This contact of a vacuum switch carries 1,200 A, is pressed shut with 2,000 N, and must keep a 25 kA arc moving so that it doesn't burn one spot. With its back as datum, a 21.9 mm stem spigot enters 3 mm, a steel disc of 54 mm diameter supports the back, and the opposite contact, whose slots are left-handed and mirror this one's face to face, touches at 10 mm. A surrounding shield of 87 mm bore needs 11 mm of clearance, each contact may wear by 1.5 mm, and 5,000 are needed a year.

Copper-chromium resists arc wear and welding while still conducting well. It is pressed and sintered with its slots, because milling four curved slots in every piece would cost far more at this volume.

The disc is 62 mm across, which leaves 12.5 mm to the shield. Four slots, 3 mm wide, curve from the touching ring out through the rim. They make the current run along the arms, and its field pushes the arc round. This contact is right-handed because the opposite one is left-handed: face to face, both push the arc the same way, while two of the same hand would work against each other. The slots go straight through, so the press tool can form them.

The face touches only on a ring from 24 to 36 mm. Inside it is a 3 mm dish, and outside it the face falls 2 mm to the rim. After 1.5 mm of wear both are still clear, so the contacts go on meeting on a ring. The rim's corners have a 2 mm radius to ease the electric field. A socket, 22 mm wide and 3 mm deep, centres the contact on its stem.

The model, in OpenSCAD:

```openscad
// Moving contact.

$fn = 144;
eps = 0.01;

SPIGOT_D = 22;
CONTACT_D = 62;
CONTACT_T = 10;
CONTACT_ROUND = 2;
RING_D = 36;  // the contacts touch between these diameters
DISH_D = 24;
DISH_DEPTH = 3;  // dish and rim stay apart on worn contacts
CONTACT_FALL = 2;
DISH_FLOOR_D = 22;
SOCKET_DEPTH = 3;
SLOTS = 4;
SLOT_W = 3;
SLOT_PATH = [[15, 0], [21, 50], [28, 90]];  // radius and angle along one arc
RIGHT_HAND = 1;

// centre of the circle through three points
function arc_centre(p) =
    let (a = p[1] - p[0], b = p[2] - p[0], d = 2 * (a.x * b.y - a.y * b.x))
    p[0] + [b.y * (a * a) - a.y * (b * b), a.x * (b * b) - b.x * (a * a)] / d;

function arc_points(centre, r, from, to, steps = 48) =
    [for (i = [0:steps])
        let (angle = from + (to - from) * i / steps)
        centre + r * [cos(angle), sin(angle)]];

module spiral_slots(hand) {
    path = [for (p = SLOT_PATH) [p[0] * cos(p[1]), hand * p[0] * sin(p[1])]];
    centre = arc_centre(path);
    start = path[0] - centre;
    end = path[2] - centre;
    r = norm(start);
    from = atan2(start.y, start.x);
    to = atan2(end.y, end.x);

    for (i = [0:SLOTS - 1])
        rotate(i * 360 / SLOTS) {
            polygon(concat(
                arc_points(centre, r + SLOT_W / 2, from, to),
                arc_points(centre, r - SLOT_W / 2, to, from)));
            translate(path[0]) rotate(from) circle(d = SLOT_W);
            // blunts the arm's tip
            hull() {
                translate(path[2]) rotate(to) circle(d = SLOT_W);
                translate([0, hand * CONTACT_D] - path[2]) circle(d = SLOT_W);
            }
        }
}

module contact_section() {
    floor_z = CONTACT_T - DISH_DEPTH;
    fall_run = (CONTACT_D - RING_D) / 2;
    fall_angle = atan(CONTACT_FALL / fall_run);
    round_x = CONTACT_D / 2 - CONTACT_ROUND;
    round_z = CONTACT_T - CONTACT_FALL + CONTACT_ROUND * CONTACT_FALL / fall_run
        - CONTACT_ROUND / cos(fall_angle);

    polygon([[0, 0], [RING_D / 2, 0], [RING_D / 2, CONTACT_T],
             [DISH_D / 2, CONTACT_T], [DISH_FLOOR_D / 2, floor_z], [0, floor_z]]);
    // falling rim with rounded edges
    hull() {
        translate([DISH_D / 2, 0]) square([(RING_D - DISH_D) / 2, CONTACT_T]);
        for (z = [CONTACT_ROUND, round_z])
            translate([round_x, z]) circle(CONTACT_ROUND, $fn = 48);
    }
}

module disc(hand) {
    difference() {
        rotate_extrude() contact_section();
        translate([0, 0, -eps]) cylinder(d = SPIGOT_D, h = SOCKET_DEPTH + eps);
        translate([0, 0, -eps])
            linear_extrude(CONTACT_T + 2 * eps) spiral_slots(hand);
    }
}

hand = RIGHT_HAND;

disc(hand);
```
